While agarose sets in a gel tank, a removable barrier has to close each end of the bed. Please design it; both ends take the same piece, so 800 a year.

Heights are from the bottom of the cross groove in the tank's floor, which is 1.7 mm wide. Upright grooves of the same width in the two acrylic side walls meet it. Their bottoms are 103.0 mm apart at height zero, and each leans outward 1 in 20 going up. The rim is at 18.5 mm, and nothing may stand above it because a comb frame sits there. The gel lies between 1.5 and 6.5 mm.

Agarose is poured at 60 °C and must not run past. Afterwards the barrier is pulled straight up by hand, with 10 N at most. It is rinsed in detergent or dilute bleach.

The grooves lean outward, so a barrier with matching ends can slide freely and wedge tight only at the end of its travel. The dam is 103.1 mm long at its foot and widens 1 in 20 at each end, to 104.9 mm at the top. It is 0.05 mm too long at each end when home. On that taper it first touches 1 mm above the groove bottom, so one short pull frees it, at an estimated 7 N with set gel in the grooves.

LDPE is soft enough to seat against the acrylic, stands 60 °C and bleach, and lets go of set agarose. It is routed from 1.5 mm sheet, which leaves 0.2 mm of play in the grooves. The sealing ends are each cut in one pass, since a step there would leak.

At 18 mm high it stays 0.5 mm below the rim. A notch 20 mm wide and 6 mm deep in the top edge ends well above the gel.

CAD program (CadQuery, mm):

```python
"""Dam. Its foot seals on the floor, and its tapered ends in the walls.

Lies on its face; y is the height from the bottom of the floor's groove.
"""

import cadquery as cq

GEL_W = 100
PLATE_T = 1.5
WALL_GROOVE, DAM_TAPER, DAM_GRIP = 1.5, 1 / 20, 0.05  # a dam wedges between the walls in its last millimetre
DAM_W = GEL_W + 2 * (WALL_GROOVE + DAM_GRIP)
DAM_H = 18
NOTCH_W, NOTCH_H, NOTCH_R = 20, 6, 1

foot, top = DAM_W / 2, DAM_W / 2 + DAM_TAPER * DAM_H
notch = (
    cq.Workplane("XY", origin=(0, DAM_H, 0))
    .rect(NOTCH_W, 2 * NOTCH_H)
    .extrude(PLATE_T)
    .edges("|Z")
    .fillet(NOTCH_R)
)
dam = (
    cq.Workplane("XY")
    .polyline([(-foot, 0), (foot, 0), (top, DAM_H), (-top, DAM_H)])
    .close()
    .extrude(PLATE_T)
    .cut(notch)
)

result = dam
```
